Under a tethered drone, the cable's socket sits in a hub that swings with the cable. Rain and dust must not pass between hub and hull. Heights are from the point that the hub swings about.

- The hub has a groove 14 mm in diameter and 1.5 mm wide, with its lower flank at -6 mm. Below it the hub is 16 mm across.
- The hull's opening is 46 mm across. Around it, from -15.8 mm up, a clamp leaves a gap 0.8 mm high and 55.8 mm across. Six M2 screws cross the gap on a 51.5 mm circle.
- The hub swings 30° each way about two level axes.
- Only the cable's pull moves it: 3.6 N, acting 68 mm below the pivot. The seal must take a small part of that moment.
- Air from -10 to 40 °C, sun and rain, for days on end.
- 150 a year.

The cable gives only 3.6 × 68 = 245 N·mm per radian to turn the hub, so the seal has to be very soft. Sliding seals would rub and stick. A folded silicone boot bends instead, and silicone stays soft in frost and sun.

It is moulded in one piece between a cavity and a core that part upward. The wall is 0.6 mm thick. Its section runs through a cone and shallow folds, about 30 mm long, while the gap at full swing is about 22 mm at its widest. It therefore unrolls and hardly stretches. Its stiffness is estimated at 22 N·mm per radian, to be tested.

The inner bead has a 13 mm bore and grips the 14 mm groove by its own stretch. Close under the pivot it moves little. The outer flange is 1 mm thick and is squeezed to 0.8 mm. Six 2.4 mm holes let the clamp's screws through.

The part in FreeCAD (millimetres):

```python
"""Boot. Its z = 0 is the underside of the outer flange, 15.8 mm below the pivot; PIVOT_Z, RETAINER_Z and BOOT_Z count from the drone's feet."""

import math
import FreeCAD as App
import Part
from FreeCAD import Vector

POD_MOUTH = 46
RETAINER_THICK = 2
RETAINER_BOLTS = 51.5
RETAINER_Z = 35.2
BOOT_D = 55.2
BOOT_WALL = 0.6
BOOT_FLANGE = 1
PIVOT_Z = 53
HUB_NECK = 16
BOOT_Z = RETAINER_Z + RETAINER_THICK
HUB_GROOVE = (14, -6, 1.5)  # diameter, lower flank and width of the boot's groove, close under the pivot
BOOT_FOLDS = ((11.5, 10.2), (14, -4.5), (17.5, 2), (20, -3.5), (22, 0))  # radius and height of the corners of its lower face


def circle(diameter, count, start=0):
    return [(diameter / 2 * math.cos(a := math.radians(start + 360 * k / count)), diameter / 2 * math.sin(a)) for k in range(count)]


def holes(shape, spots, z, diameter, depth):
    return shape.cut([Part.makeCylinder(diameter / 2, depth, Vector(x, y, z - depth)) for x, y in spots])


def outline(corners):
    """A face in the XZ plane through the corners (x, z) or (x, z, radius)."""
    points = [Vector(corner[0], 0, corner[1]) for corner in corners]
    bends = []
    for i, (point, corner) in enumerate(zip(points, corners)):
        if len(corner) == 2:
            bends.append([point])
            continue
        radius = corner[2]
        back = (points[i - 1] - point).normalize()
        ahead = (points[(i + 1) % len(points)] - point).normalize()
        half = back.getAngle(ahead) / 2
        first = point + back * (radius / math.tan(half))
        last = point + ahead * (radius / math.tan(half))
        middle = point + (back + ahead).normalize() * (radius / math.sin(half) - radius)
        bends.append([first, middle, last])
    edges = []
    for bend, following in zip(bends, bends[1:] + bends[:1]):
        if len(bend) == 3:
            edges.append(Part.Arc(*bend).toShape())
        edges.append(Part.LineSegment(bend[-1], following[0]).toShape())
    return Part.Face(Part.Wire(edges))


def turned(corners):
    """Revolves the half section (radius, z) about z."""
    return outline(corners).revolve(Vector(0, 0, 0), Vector(0, 0, 1), 360)


RETAINER_SPOTS = circle(RETAINER_BOLTS, 6, 0)


def boot_faces():
    root, flank, width = HUB_GROOVE
    bead, low, bend = root / 2 - 0.5, PIVOT_Z + flank + 0.05 - BOOT_Z, 0.6
    corners = [Vector(*spot) for spot in ((HUB_NECK / 2 + 0.5, BOOT_FOLDS[0][1]), *BOOT_FOLDS, (POD_MOUTH / 2, 0))]
    runs = [(b - a).normalize() for a, b in zip(corners, corners[1:])]
    lower, upper = [], []
    for corner, before, after in zip(corners[1:], runs, runs[1:]):
        trough = before.cross(after).z > 0
        above = corner + Vector(-before.y - after.y, before.x + after.x, 0) * (BOOT_WALL / (1 + before.dot(after)))
        lower.append((corner.x, corner.y, bend + BOOT_WALL * trough))
        upper.append((above.x, above.y, bend + BOOT_WALL * (not trough)))
    r, z = corners[0].x, corners[0].y
    return ([(bead, low), (r, low), (r + 0.5, z), *lower, (BOOT_D / 2, 0)],
            [(bead, low + width - 0.1), (r, low + width - 0.1), (r + 0.5, z + BOOT_WALL), *upper, (POD_MOUTH / 2, BOOT_WALL), (POD_MOUTH / 2 + 0.3, BOOT_FLANGE), (BOOT_D / 2, BOOT_FLANGE)])


lower, upper = boot_faces()
boot = turned([*lower, *upper[::-1]])
boot = holes(boot, RETAINER_SPOTS, BOOT_FLANGE, 2.4, BOOT_FLANGE)

result = boot
Part.show(result)
```
